- Turns a gripper's servo motion into the movement of one finger, and drives the opposite crank.
- Datum: servo axis.
- Horn: 22 mm across, flat face, four M2 threads on a 16 mm circle, centre screw below the face, to stay reachable.
- Finger pivot: 30 mm from the axis, on a 4.2 mm sleeve. Between its flange and washer there is 1.54 mm.
- The opposite crank turns about an axis 24 mm away, at the same speed the other way.
- Swing 64 degrees. The meshing point lies opposite the finger arm when open, and 64 degrees further round when shut.
- Torque 1.5 N m at stall. If one jaw jams, all of it may cross the mesh.
- Thousands of short grips; no lubrication planned.
- One per gripper, 1,000 a year.

Equal and opposite motion over 24 mm asks for a one-to-one gear of 12 mm pitch radius. I choose module 2, which is 12 teeth to the full circle, but a swing of 64 degrees needs only three of them.

The whole crank is one flat profile, laser-cut from 1.5 mm C45. At stall the mesh carries 1.5 / 0.012 = 125 N. A tooth 3.3 mm high and 2.9 mm thick at its root then sees about 200 N/mm². That would use up the yield of aluminium sheet, so the crank is steel, hardened against wear and blackened.

The teeth are stubs with a tip radius of 13.5 mm, and 0.2 mm of backlash allows for the laser's scatter.

The arm is 6.4 mm wide and ends in a 4.4 mm hole for the sleeve. The horn holes are turned 10 degrees from the arm, which puts one under a tooth and one under the arm, where there is most metal around them.

The model, in CadQuery:

```python
"""Drive crank."""

from math import acos, cos, degrees, radians, sin, tan
import cadquery as cq

SHEET = 1.5
M2_CLOSE = 2.2
HORN_CIRCLE = 16
CENTRE_HOLE = 8
MODULE, TEETH, PRESSURE_ANGLE, BACKLASH = 2, 12, 20, 0.2
PITCH_R = MODULE * TEETH / 2
TIP_R, ROOT_R = 13.5, 10.2  # stub teeth
DRIVE_TEETH = (190, 220, 250)
CRANK = 30
CRANK_WIDTH = 6.4
LINK_END_R = 3.4
SIGHT_HOLE = 3
SIGHT_HOLE_AT = 12.7
SLEEVE_HOLE = 4.4


def polar(r, angle):
    return (r * cos(radians(angle)), r * sin(radians(angle)))


def horn_holes(start=0):
    return [polar(HORN_CIRCLE / 2, start + 90 * k) for k in range(4)]


def horn_pattern(body, start=0, hole=M2_CLOSE):
    """Four M2 holes on the horn's 16 mm circle, round a hole for its centre screw."""
    return (
        body.faces(">Z").workplane(origin=(0, 0, 0))
        .pushPoints([(0, 0)]).hole(CENTRE_HOLE)
        .pushPoints(horn_holes(start)).hole(hole)
    )


def tooth():
    """One involute tooth about +x; each flank is the arc through base, pitch and tip circle."""
    base_r = PITCH_R * cos(radians(PRESSURE_ANGLE))
    involute = lambda r: degrees(tan(acos(base_r / r)) - acos(base_r / r))
    half = lambda r: 90 / TEETH - degrees(BACKLASH / 4 / PITCH_R) + involute(PITCH_R) - involute(r)
    upper, lower = [
        [polar(r, side * half(r)) for r in (base_r, PITCH_R, TIP_R)] for side in (1, -1)
    ]
    return (
        cq.Workplane("XY")
        .moveTo(0, 0)
        .lineTo(*upper[0])
        .threePointArc(upper[1], upper[2])
        .lineTo(*lower[2])
        .threePointArc(lower[1], lower[0])
        .close()
        .extrude(SHEET)
    )


def crank_blank(teeth):
    arm = cq.Workplane("XY").center(CRANK / 2, 0).rect(CRANK, CRANK_WIDTH).extrude(SHEET)
    link_end = cq.Workplane("XY").center(CRANK, 0).circle(LINK_END_R).extrude(SHEET)
    blank = (
        cq.Workplane("XY").circle(ROOT_R).extrude(SHEET)
        .union(arm)
        .union(link_end)
        .edges("|Z").edges("<X").fillet(3)  # where the arm leaves the rim
    )
    for angle in teeth:
        blank = blank.union(tooth().rotate((0, 0, 0), (0, 0, 1), angle))
    return (
        blank.faces(">Z").workplane(origin=(0, 0, 0))
        .pushPoints([(CRANK, 0)]).hole(SLEEVE_HOLE)
        .pushPoints([(SIGHT_HOLE_AT, 0)]).hole(SIGHT_HOLE)
    )


crank = crank_blank(DRIVE_TEETH)
crank = horn_pattern(crank, DRIVE_TEETH[0])  # one screw lies under the first tooth, one under the arm, the others under the plain rim

result = crank
```
